- Links the two drives that point a lander's rod antenna: the lower one turns it round, the upper one raises it.
- Datum: the lower drive's output face, on its vertical axis. This face is 50 mm across, with four M4 threads on a 34 mm circle.
- The upper drive's axis is level and crosses the vertical one 62 mm up. Its mounting face is upright, 44 mm behind the vertical axis. Its flange is 78 mm square, with four M4 clearance holes on a 64 mm square. Its body is 66 mm long and lies over the lower drive.
- Cables pass through 14 mm bores on both axes.
- Loads: upper drive 0.85 kg; antenna 0.8 kg, its centre of mass 40 mm in front of the vertical axis and 270 mm to one side; 60 m/s² at touchdown.
- One a year.

There are two faces at right angles, one level and one upright, so a single bend joins them. With one piece to make, 5 mm 5052 cut by laser and folded needs no tooling and no weld. The inside radius is 7.5 mm, which suits this thickness.

The upper drive stands on the inner side of the upright, over the lower one. That keeps its weight close to the vertical axis. At touchdown drive and antenna still bend the upright by 6 N m: 18 MPa across 82 × 5 mm. The antenna's 13 N m to one side twist the foot to about 19 MPa. Both are far below yield.

The width of 82 mm leaves 9 mm beside the outer screws, and the upright ends 10 mm above the top pair. Those four holes are tapped M4 in the sheet, because the screws come from the drive's side. The foot has plain 4.5 mm holes. A 14 mm hole on each axis lets the cables through.

CAD program (FreeCAD, mm):

```python
"""Antenna yoke."""

import math
import FreeCAD as App
import Part
from FreeCAD import Vector

THICK_BEND = 7.5  # inside radius in 5 mm sheet
CLEAR = {2: 2.4, 2.5: 2.9, 3: 3.4, 4: 4.5, 5: 5.5, 6: 6.6, 8: 9, 10: 11, 12: 13.5, 16: 17.5}
LEAD_D = 14
ACTUATOR_HOLES = 32
ACTUATOR_PCD = 34
YOKE_T = 5
YOKE_H = 62
YOKE_BACK = 44


def sin(degrees):
    return math.sin(math.radians(degrees))


def cos(degrees):
    return math.cos(math.radians(degrees))


def polar(r, degrees):
    return r * cos(degrees), r * sin(degrees)


def ring_of(d, count, first=0):
    return [polar(d / 2, first + 360 * k / count) for k in range(count)]


def corners(x, y):
    return [(x, y), (-x, y), (-x, -y), (x, -y)]


def bent_strip(start, back, top, t, r, half_width):
    """An L of bent sheet: back and the underside at z = 0 are its outer faces, and r is the inside radius."""
    def at(y, z):
        return Vector(-half_width, y, z)

    def bend(radius):
        """Quarter arc about the bend's axis, from the base to the upright."""
        y, z = back - t - r, t + r
        return Part.Arc(at(y, z - radius),
                        at(y + radius * cos(45), z - radius * sin(45)),
                        at(y + radius, z)).toShape()

    outer, inner = bend(r + t), bend(r)
    axis_y, axis_z = back - t - r, t + r
    edges = [
        Part.makeLine(at(start, 0), at(axis_y, 0)),
        outer,
        Part.makeLine(at(back, axis_z), at(back, top)),
        Part.makeLine(at(back, top), at(back - t, top)),
        Part.makeLine(at(back - t, top), at(back - t, axis_z)),
        inner,
        Part.makeLine(at(axis_y, t), at(start, t)),
        Part.makeLine(at(start, t), at(start, 0)),
    ]
    return Part.Face(Part.Wire(edges)).extrude(Vector(2 * half_width, 0, 0))


def bore(piece, d, places, way=Vector(0, 0, 1)):
    """Cuts holes right through the piece, along way."""
    return piece.cut([Part.makeCylinder(d / 2, 4000, p - way * 2000, way) for p in places])


yoke = bent_strip(-28, YOKE_BACK + YOKE_T, YOKE_H + 42, YOKE_T, THICK_BEND, 41)
yoke = bore(yoke, CLEAR[4], [Vector(x, y, 0) for x, y in ring_of(ACTUATOR_PCD, 4, 45)])
yoke = bore(yoke, LEAD_D, [Vector(0, 0, 0)])
yoke = bore(yoke, LEAD_D, [Vector(0, 0, YOKE_H)], Vector(0, 1, 0))
yoke = bore(yoke, 4, [Vector(x, 0, YOKE_H + z) for x, z in corners(ACTUATOR_HOLES, ACTUATOR_HOLES)], Vector(0, 1, 0))  # M4

result = yoke
Part.show(result)
```
